Each end of a pool robot's lifting handle needs an arm from the pivot on the hull's side to the cross grip. Lifted full of water, the robot puts 190 N on each arm.

Datum: the pivot's axis, at the face toward the hull.
- Pivot: a 12.8 mm journal leaves 4.4 mm of axial room. A flange 18 mm across retains the arm, which must swing freely.
- Grip: its axis is 221 mm above the pivot. Its end socket opens 117 mm inboard and is 32.4 mm in bore and 47 mm deep, with flats 23 mm apart. Two 2.9 mm screws enter from below, 25 and 40 mm deep in the socket. In front of it is a ball seat of 18.7 mm radius, centred 101 mm inboard.
- Hull: its side, with the screw heads on it, is 2 mm inboard, out to 165 mm from the axis.
- A separate outer shell closes the arm, held by three 3.5 mm screws.

It must flood and drain by itself. Sun and chlorine; 6,000 a year.

The 190 N acts at the pivot, 117 mm outboard of the grip's socket, so the joint there carries 22 N·m. Screws alone should not take that. Two upright webs run up inside the arm to the root of a 47 mm tenon, 32.2 mm across, which has a rib and side walls of its own. Its round top and bottom bear in the socket, its flats stop it from turning, and the two screws only keep it in.

UV-stabilised ABS is injection moulded as an open trough with 3 mm walls, which the shell closes. The arm turns from upright to crosswise, so it is drawn from the mould at 45°, and the shell's screws run in that direction too. Slides form the foot. The tenon's two pilot holes stand at 45° to the draw and are drilled.

The eye is 30 mm across and 4 mm thick, with a 13 mm hole. It has 0.2 mm of play on each side, and the journal presses on it with 190 / (12.8 × 4) = 3.7 MPa. A round boss above it has a 7 mm hole through which the arm floods and drains. It stands 1.5 mm inboard, so it passes the hull's screw heads by 0.5 mm, or by 0.3 mm with the play taken up.

With the handle upright, that hole is at the arm's low end and lets no air out. Even if the seam leaks, about 0.1 litre would stay in the shell's crown above it, where no hole in the arm can reach. The shell's designer is therefore asked for a 6 mm vent at the shell's highest point, 20 mm inboard of the datum and 260 mm above the pivot; the arm floods only with it. It opens midway between the two webs, which end just under the shell and let the air past. Surface tension holds back 4 × 0.072 / 0.006 = 48 Pa, or 5 mm of air, under such a hole, which is less than 0.01 litre. A 3 mm hole would hold back 10 mm, or about 0.02 litre. Out of the water, the vent lets air in while the arm drains through its foot.

CAD program (CadQuery, mm):

```python
"""Handle arm."""

import math
import cadquery as cq

DRAFT = 1
PILOT = {2.9: 2.3, 3.5: 2.8, 4.2: 3.4}  # pilot holes for thread-forming screws
GRIP_Z = 221
ARM_PULL = cq.Vector(-1, 0, 1).normalized()
ARM_ROWS = [(-1, 10, -15, 10, 5, 12, 0.1), (-1.5, 26, -18, 24, 7, 12.5, 0.2), (-6, 43, -26, 39, 8, 13.5, 0.3), (-14, 61, -34, 57, 8.5, 15, 0.3), (-18.5, 85, -40, 84, 10, 18, 0.2), (-17, 120, -42, 124, 11, 22.5, 0.15),
            (-11.5, 149, -42, 168, 12.5, 26.5, 0.1), (-4, 167, -42, 206, 15, 30, 0.1), (5, 179, -39, 242, 21, 33.5, 0.05), (17, 188, -16, 256, 30, 33.3, 0.15), (35, 195, 20, 260, 31, 33, 0.25),
            (62, 199.5, 68, 256, 32, 31, 0.42), (86, 201, 89, 247, 29, 26, 0.5), (100, 203.5, 102, 241, 24, 21.5, 0.45), (119, 216, 120, 233, 15, 16, 0.35)]
ARM_WALL, ARM_STATIONS, SHELL_END_Z = 3, 34, 17
EYE_D, EYE_L, EYE_T, EYE_CUP_D = 30, 10, 4, 19.2
FOOT_D, FOOT_X, FOOT_Z, FOOT_HOLE = 20, 1.5, 29, 7  # the round boss over the eye; the arm floods and drains through its hole
NOSE_X, NOSE_R, NOSE_L, NOSE_FLAT = 101, 18.5, 16, 13.5
NOSE_START, NOSE_TAPER = 92, 0.4  # from here the arm narrows into its ball
WEB_Y, WEB_T, WEB_DRAFT, WEB_START, WEB_GAP, WEB_FLARE = 6, 3.6, 1.3, 2, 1.5, 1.6
WEB_DIP = {2: 11.5, 3: 8, 4: 5, 5: 2, 28: 1, 29: 1.5, 30: 2, 31: 2.5, 32: 3}  # they ramp up from the foot, and dip under the shell's leaning flanks
TENON_D, TENON_W, TENON_L, TENON_RIB = 32.2, 23, 47, 5.9
GROOVE_ROWS, ARM_GROOVE = [(6, 0), (7, 6), (9, 11), (13, 15), (17, 18), (21, 18), (24, 14), (25.5, 0)], 1.5  # the sunk field on the inner face: station, half width; its depth
ARM_SCREWS, ARM_SCREW_FLOOR = {8: 2, 16: 0, 29: 24}, 2.5  # the stations that have a screw, and how far past the seam its post stands
PIVOT_D = 12.8

TOP = cq.Plane.named("XY")
SIDE = cq.Plane.named("YZ")  # sketches on a side wall are (y, z), heights are x


def slope(height, draft=DRAFT):
    return abs(height) * math.tan(math.radians(draft))


def facing(on, at, z0, z1):
    """The plane at z0 that looks toward z1."""
    return cq.Plane(on.toWorldCoords((*at, z0)), on.xDir, on.zDir * math.copysign(1, z1 - z0))


def group(parts):
    """Several bodies on one stack."""
    return cq.Workplane().newObject([s for part in parts for s in part.solids().vals()])


def peg(d, z0, z1, at=(0, 0), on=TOP, draft=DRAFT):
    """A round that is d across at z0 and narrows toward z1; a negative draft widens it."""
    base = facing(on, at, z0, z1)
    if not draft:
        return cq.Workplane(base).circle(d / 2).extrude(abs(z1 - z0))
    cone = cq.Solid.makeCone(d / 2, d / 2 - slope(z1 - z0, draft), abs(z1 - z0))
    return cq.Workplane(obj=cone.moved(base.location))


def pad(w, l, z0, z1, at=(0, 0), on=TOP, draft=DRAFT):
    """A block, w by l at z0, that narrows toward z1."""
    block = cq.Workplane(facing(on, at, z0, z1)).rect(w, l)
    if not draft:
        return block.extrude(abs(z1 - z0))
    less = 2 * slope(z1 - z0, draft)
    return block.workplane(offset=abs(z1 - z0)).rect(w - less, l - less).loft(ruled=True)


def turned(points, on=TOP):
    """A profile of (radius, height) turned about the plane's normal."""
    profile = cq.Workplane(cq.Plane(on.origin, on.xDir, on.yDir * -1)).polyline(points).close()
    return profile.revolve(360, (0, 0, 0), (0, 1, 0))


def smooth(rows, count, columns):
    """Rows at even steps, on curves through the given ones that never overshoot; steps are measured in the named columns."""
    steps = [math.hypot(*(b[c] - a[c] for c in columns)) for a, b in zip(rows, rows[1:])]
    rates = [[(v - u) / h for u, v in zip(a, b)] for a, b, h in zip(rows, rows[1:], steps)]
    slopes = [rates[0], *([2 * p * q / (p + q) if p * q > 0 else 0 for p, q in zip(a, b)] for a, b in zip(rates, rates[1:])), rates[-1]]
    out = []
    for i in range(count):
        s, k = i * sum(steps) / (count - 1), 0
        while k < len(steps) - 1 and s > steps[k]:
            s, k = s - steps[k], k + 1
        t, h = s / steps[k], steps[k]
        out.append([(1 + 2 * t) * (1 - t) ** 2 * a + t * (1 - t) ** 2 * h * p + t * t * (3 - 2 * t) * b + t * t * (t - 1) * h * q for a, b, p, q in zip(rows[k], rows[k + 1], slopes[k], slopes[k + 1])])
    return out


def arm_stations():
    """Along the arm: the point on the seam, the way out from it, the depth inward and outward, the half width."""
    stations = []
    for x0, z0, x1, z1, shell, half, _ in smooth(ARM_ROWS, ARM_STATIONS, (0, 1, 2, 3)):
        inner, outer = cq.Vector(x0, 0, z0), cq.Vector(x1, 0, z1)
        out = (outer - inner).normalized()
        stations.append((outer - out * shell, out, (outer - inner).Length - shell, shell, half))
    return stations


def groove_depth(k):
    """How far the arm's floor is sunk at a station; it fades out past the groove's ends."""
    return ARM_GROOVE * min(max(min(k - GROOVE_ROWS[0][0], GROOVE_ROWS[-1][0] - k) / 2 + 0.75, 0), 1)


def arm_body(wall=0, sunk=False):
    """The arm's body, so much under its skin; it runs on past the seam."""
    sections, stations, lean = [], arm_stations()[:-1], 0.05
    for k, (seam, out, inward, _, half) in enumerate(stations):
        tips = [s[0] - out_k * s[2] for s, out_k in ((s, s[1]) for s in (stations[max(k - 1, 0)], stations[min(k + 1, len(stations) - 1)]))]
        skew = (tips[1] - tips[0]).normalized().cross(out).Length
        past = 6 + wall / 3
        base, rise = seam + out * past, out * -(inward + past - (wall + sunk * groove_depth(k)) / skew)
        half -= NOSE_TAPER * max(seam.x - NOSE_START, 0)
        wide = cq.Vector(0, half - wall * math.hypot(1, lean), 0)
        foot = wide + cq.Vector(0, lean * past, 0)
        waist = wide * 0.97 - cq.Vector(0, lean * (0.85 * rise.Length - past), 0)
        flanks = [cq.Edge.makeBezier([base + foot * s, base + waist * s + rise * 0.85, base + waist * (s * 0.825) + rise, base + rise]) for s in (-1, 1)]
        points = [flanks[0].positionAt(k / 6) for k in range(6)] + [flanks[1].positionAt(k / 6) for k in range(6, -1, -1)]
        sections.append(cq.Wire.assembleEdges([cq.Edge.makeSpline(points, parameters=list(range(13))), cq.Edge.makeLine(base + foot, base - foot)]))
    return cq.Workplane(obj=cq.Solid.makeLoft(sections))


def seam_side(mould=False):
    """All on the arm's side of the seam, which rises over the nose square to the pull. For its mould the seam runs straight on past the eye."""
    nose, along = cq.Vector(NOSE_X, 0, GRIP_Z) - ARM_PULL * 1.5, cq.Vector(1, 0, 1).normalized()
    start, end = nose - along * 5, nose + along * 300
    points = [(s[0].x, s[0].z) for s in arm_stations() if s[0].z > SHELL_END_Z + 4 and s[0].x < NOSE_START]
    points = [(-EYE_L, SHELL_END_Z), *points, (start.x, start.z)]
    foot = [(-EYE_L, -300)] if mould else [(-300, -300), (-300, SHELL_END_Z)]
    return (
        cq.Workplane("XZ", origin=(0, 200, 0))
        .spline(points)
        .polyline([points[-1], (end.x, end.z), (600, -300), *foot])
        .close()
        .extrude(400)
    )


def arm_nose(wall=0):
    """The ball, or the room in it."""
    ball = cq.Workplane("XZ", origin=(NOSE_X, 0, GRIP_Z)).sphere(NOSE_R - wall)
    return ball.cut(pad(60, 60, NOSE_X + NOSE_FLAT - wall, 200, (0, GRIP_Z), on=SIDE, draft=0))


EYE, FOOT = (cq.Plane((0, 0, z), (0, 0, -1), (1, 0, 0)) for z in (0, FOOT_Z))
EYE_HOLE = PIVOT_D + 0.2


def foot_boss():
    r = FOOT_D / 2
    return turned([(0, FOOT_X), (r - 2.5, FOOT_X), (r - 1, FOOT_X - 0.7), (r - 0.2, FOOT_X - 2.2), (r, 1 - EYE_L), (0, 1 - EYE_L)], FOOT)


def eye_ring():
    r = EYE_D / 2
    return turned([(0, 0), (r - 1.5, 0), (r - 0.3, -1.2), (r, -EYE_L), (0, -EYE_L)], EYE)


def raked_cup(d, floor, z):
    """A hollow from x = floor to the seam, which opens upward along the pull."""
    r, depth = d / 2, EYE_L + floor
    ends = [
        cq.Wire.makeEllipse(r + 0.01, r, cq.Vector(floor, 0, z), EYE.zDir, EYE.xDir),
        cq.Wire.makeEllipse(r + depth / 2 + 1, r + 0.8, cq.Vector(-EYE_L, 0, z + depth / 2 + 0.4), EYE.zDir, EYE.xDir),
    ]
    return cq.Workplane(obj=cq.Solid.makeLoft(ends, True))


def foot_hollows():
    """The eye's cup, in which the journal's flange lies, and the boss's core"""
    return [raked_cup(EYE_CUP_D, -EYE_T, 0), raked_cup(FOOT_D / 2 + 1, FOOT_X - ARM_WALL, FOOT_Z - 1.2)]


def arm_screw_planes():
    """Where the two halves' bosses meet, looking along the screws."""
    stations = arm_stations()
    return [cq.Plane(stations[k][0] + ARM_PULL * past, (0, 1, 0), ARM_PULL) for k, past in ARM_SCREWS.items()]


def arm_screw_holes():
    return [hole for p in arm_screw_planes() for hole in (peg(7.2, -ARM_SCREW_FLOOR, -75, on=p, draft=-0.6), peg(3.9, 1, -3, on=p, draft=0))]


def arm_webs():
    """They stand on the arm's floor and reach up to just under the shell."""
    stations = arm_stations()[WEB_START:-1]
    seam, out, inward, outward, half = stations[-1]
    stations.append((seam + cq.Vector(4, 0, 0), out, inward, outward - 5, half))
    sections = []
    for k, (seam, out, inward, outward, _) in enumerate(stations, WEB_START):
        inward += max(seam.x - NOSE_START, 0) / 2
        foot, high = seam - out * inward, inward + outward - ARM_WALL - WEB_GAP - WEB_DIP.get(k, 0)
        taper, knee = min(slope(high, WEB_DRAFT * max(2.4 - k / 10, 1)), WEB_T / 2 - 0.6), min(ARM_WALL + groove_depth(k) + WEB_FLARE, high - 0.5)
        root = WEB_T / 2 - taper * knee / high
        flank = [(root + WEB_FLARE + 1, 0), (root + WEB_FLARE + 0.8, knee - WEB_FLARE - 0.4), (root, knee), (WEB_T / 2 - taper, high)]
        sections.append(cq.Wire.makePolygon([foot + out * h + cq.Vector(0, WEB_Y + y, 0) for y, h in flank + [(-y, h) for y, h in flank[::-1]]], close=True))
    web = cq.Workplane(obj=cq.Solid.makeLoft(sections))
    return [web, web.mirror("XZ")]


TENON_X, TENON_TIP = NOSE_X + NOSE_L, NOSE_X + NOSE_L + TENON_L


def tenon():
    """Round above and below, where the grip's socket bears; its flats lie between the socket's flats."""
    root, tip, top = TENON_D / 2 + slope(NOSE_L, 0.55), TENON_D / 2 - slope(TENON_L, 0.55), GRIP_Z + TENON_D / 2 + 1
    cone = turned([(0, NOSE_X), (root, NOSE_X), (tip, TENON_TIP - 2), (tip - 1, TENON_TIP), (0, TENON_TIP)], cq.Plane((0, 0, GRIP_Z), (0, 1, 0), (1, 0, 0)))
    return cone.intersect(pad(400, TENON_W + 0.2, top, top - 40, (NOSE_X, 0)))


def tenon_slots():
    """They open downward, beside the rib that takes the grip's screws; short of the screws it is only a wall thick."""
    low, root, first = GRIP_Z - TENON_D / 2, NOSE_X + NOSE_FLAT, TENON_X + COLLAR_SCREWS[0] - TENON_RIB / 2
    roof = (
        peg(TENON_D - 2 * ARM_WALL, root - 1, TENON_TIP + 1, (0, GRIP_Z), SIDE, 0.55)
        .union(pad(200, 40, low - 1, GRIP_Z, (TENON_TIP, 0), draft=0))
        .intersect(seam_side().translate(ARM_PULL * -2))
    )
    thick = (
        cq.Workplane("XZ", origin=(0, 9, 0))
        .polyline([(first + 1, low - 2), (root - 1, low + 23), (root - 1, low + 40), (200, low + 40), (200, low - 2)])
        .close()
        .extrude(18)
        .intersect(pad(400, TENON_RIB, low + TENON_D, low - 2, (root, 0), draft=0.75))
    )
    width = (TENON_W - 3 * ARM_WALL) / 2
    return [
        pad(2 * (TENON_TIP - root), width + 0.4, low - 1, low + TENON_D, (TENON_TIP, s * (ARM_WALL + width + 0.4) / 2)).intersect(roof).cut(thick)
        for s in (-1, 1)
    ]


def pulled(points, apex):
    """All that lies, seen along the pull, inside a smooth outline through the points and their mirror images; for draft it narrows toward an apex."""
    points, ends = points + [cq.Vector(p.x, -p.y, p.z) for p in points[::-1] if p.y], []
    for level in (30, 250):
        rays = [apex - p for p in points]
        outline = cq.Edge.makeSpline(
            [p + ray * ((level - p.dot(ARM_PULL)) / ray.dot(ARM_PULL)) for p, ray in zip(points, rays)],
            periodic=True,
            parameters=list(range(len(points) + 1)),
        )
        cuts = [0, *(outline.paramAt(k / 4) for k in (1, 2, 3)), len(points)]
        ends.append(cq.Wire.assembleEdges([outline.trim(a, b) for a, b in zip(cuts, cuts[1:])]))
    return cq.Workplane(obj=cq.Solid.makeLoft(ends, True))


def arm_groove():
    """The sunk field on the inner face."""
    floor = [seam - out * inward for seam, out, inward, *_ in arm_stations()]
    points = [floor[int(k)] + (floor[int(k) + 1] - floor[int(k)]) * (k % 1) + cq.Vector(0, half, 0) for k, half in GROOVE_ROWS]
    field = pulled(points, floor[GROOVE_ROWS[3][0] + 2] + ARM_PULL * 400)
    return field.intersect(seam_side(True)).cut(arm_body(0.3, True))


def arm_room(wall=ARM_WALL):
    return arm_body(wall, True).union(arm_nose(wall))


def arm_moulding():
    outside = seam_side(True).cut(arm_room(ARM_WALL / 2))
    return (
        arm_body()
        .cut(arm_groove())
        .union(group([arm_nose(), foot_boss(), tenon()]))
        .intersect(seam_side(True))
        .cut(arm_room())
        .union(group([web.cut(outside) for web in arm_webs()]))
        .union(group([pad(2 * WEB_Y + 1, 10.8, 0, -75, on=p, draft=-0.6).cut(outside) for p in arm_screw_planes()]))  # the screws' bosses tie the webs together
        .union(eye_ring())
        .cut(group(tenon_slots() + foot_hollows()))
        .cut(group(arm_screw_holes()))
    )


COLLAR_SCREWS, TENON_PILOT_L = (25, 40), 13  # the grip's screws stand so far along the tenon


def make_handle_arm():
    low = GRIP_Z - TENON_D / 2
    return (
        arm_moulding()
        .cut(group([peg(EYE_HOLE, 0, -EYE_T - 2, on=EYE, draft=0), peg(FOOT_HOLE, FOOT_X, -EYE_L, on=FOOT, draft=0)]))
        .cut(group([peg(PILOT[2.9], low, low + TENON_PILOT_L, (TENON_X + x, 0), draft=0) for x in COLLAR_SCREWS]))
    )


result = make_handle_arm()
```
